Design the outline and drilling of a ring-shaped circuit board. It lies on a motor's wound stator, where it joins the winding's ends and carries the terminals. Its circuit is laid out separately. Radii count from the motor's axis, angles anticlockwise from +x, seen from above.
- Twelve wires of 0.565 mm come up through it: six at radius 20.69, from 1.3 degrees, and six at radius 20.92, from 45.0 degrees, each set every 60 degrees.
- It rests on 18 posts, every 20 degrees from -4. Their tops reach from radius 23.03 to 23.68.
- During soldering a 36.6 mm mandrel fills the stator's bore. Later a 35.9 mm rotor turns there.
- A mould with a 47.7 mm bore then passes over the rim.
- A fixture must be able to set the board's angle.
- 5,000 a year, made in panels.

The mandrel is the best centre available, so the bore is 36.9 mm and leaves 0.15 mm a side. The wire holes are 0.9 mm. That gives each wire 0.17 mm of play all round, which covers the board's possible shift on the mandrel.

The outside is 47.5 mm: it reaches past the posts and, when centred, passes the mould with 0.1 mm a side. The bore alone allows 0.15 mm of shift, so the soldering fixture must also hold the board central. Two notches in the rim, 0.4 mm deep and opposite each other at 20 and 200 degrees, take the fixture's pins and lie between posts.

The FR4 blank is 1.0 mm thick, drilled and routed in a panel. At each of the four break-off tabs, three holes bite 0.15 mm into the rim. Their centres lie 0.1 mm outside it, so the stubs left by breaking must be trimmed flush to clear the mould. The inner edge also has a shallow bay at 259 degrees.

The part in FreeCAD (millimetres):

```python
"""Ring board."""

import FreeCAD as App
import Part
from FreeCAD import Vector

TEETH = 18
TOOTH_PITCH = 360 / TEETH
FIRST_TOOTH = -4
TOOTH_W = 2.7
TIP_X = 18.8
FILM = 0.125
WIRE_PITCH, LAYER_PITCH = 0.58, 0.5  # from turn to turn, and from a layer to the next in its grooves
LAYERS = [(0, 6), (5.5, 1.5), (2, 6), (4.5, 2.5)]  # first and last row of each, counted from the bore
GROUP = 3
GROUPS = TEETH // GROUP
GROUP_PITCH = GROUP * TOOTH_PITCH
COIL_X = TIP_X + FILM + WIRE_PITCH / 2  # middle of the first turn
COIL_Y = TOOTH_W / 2 + FILM + WIRE_PITCH / 2
START_LEAD = (20.6, 1.9)  # where the group's start passes the board, over its first tooth; the end rises straight from its slot
LEAD_HOLE = 0.9
BOARD_D, BOARD_BORE, BOARD_T = 47.5, 36.9, 1.0
NOTCH_ANGLES, NOTCH_R, NOTCH_DEPTH = (20, 200), 0.5, 0.4  # two notches in the rim, which pins clock while it is soldered
BAY_A, BAY_W, BAY_X = 259, 3.6, 19.0  # bay in the inner edge
TAB_ANGLES, BITE_D, BITE_PITCH, BITE_DEPTH = (66, 156, 246, 336), 0.5, 2, 0.15  # three half holes at each break-off tab
START_ANGLES = [FIRST_TOOTH + g * GROUP_PITCH for g in range(GROUPS)]
END_ANGLES = [a + (GROUP - 1) * TOOTH_PITCH for a in START_ANGLES]
END_LEAD = (COIL_X + LAYERS[-1][1] * WIRE_PITCH, COIL_Y + (len(LAYERS) - 1) * LAYER_PITCH)


def turned(shape, angle):
    return shape.rotated(Vector(0, 0, 0), Vector(0, 0, 1), angle)


def board_outline():
    # the seams of the rim and the bore lie in a notch and in the bay, so that no wall is split
    outline = turned(Part.makeCylinder(BOARD_D / 2, BOARD_T), NOTCH_ANGLES[0])
    outline = outline.cut(turned(Part.makeCylinder(BOARD_BORE / 2, BOARD_T), BAY_A))
    notch = Part.makeCylinder(NOTCH_R, BOARD_T, Vector(BOARD_D / 2 + NOTCH_R - NOTCH_DEPTH, 0, 0))
    bite = Part.makeCylinder(BITE_D / 2, BOARD_T, Vector(BOARD_D / 2 + BITE_D / 2 - BITE_DEPTH, 0, 0))
    bay = Part.makeBox(BAY_W, BAY_W, BOARD_T, Vector(BAY_X - BAY_W, -BAY_W / 2, 0))
    bay = bay.makeFillet(NOTCH_R, [e for e in bay.Edges if abs(e.CenterOfMass.z - BOARD_T / 2) < 1e-6])
    cuts = [turned(notch, a) for a in NOTCH_ANGLES]
    cuts += [turned(bite, a + k * BITE_PITCH) for a in TAB_ANGLES for k in (-1, 0, 1)]
    cuts.append(turned(bay, BAY_A))
    return outline.cut(cuts)


holes = [
    turned(Part.makeCylinder(LEAD_HOLE / 2, BOARD_T, Vector(*lead, 0)), a)
    for lead, angles in ((START_LEAD, START_ANGLES), (END_LEAD, END_ANGLES))
    for a in angles
]
board = board_outline().cut(holes)

result = board
Part.show(result)
```
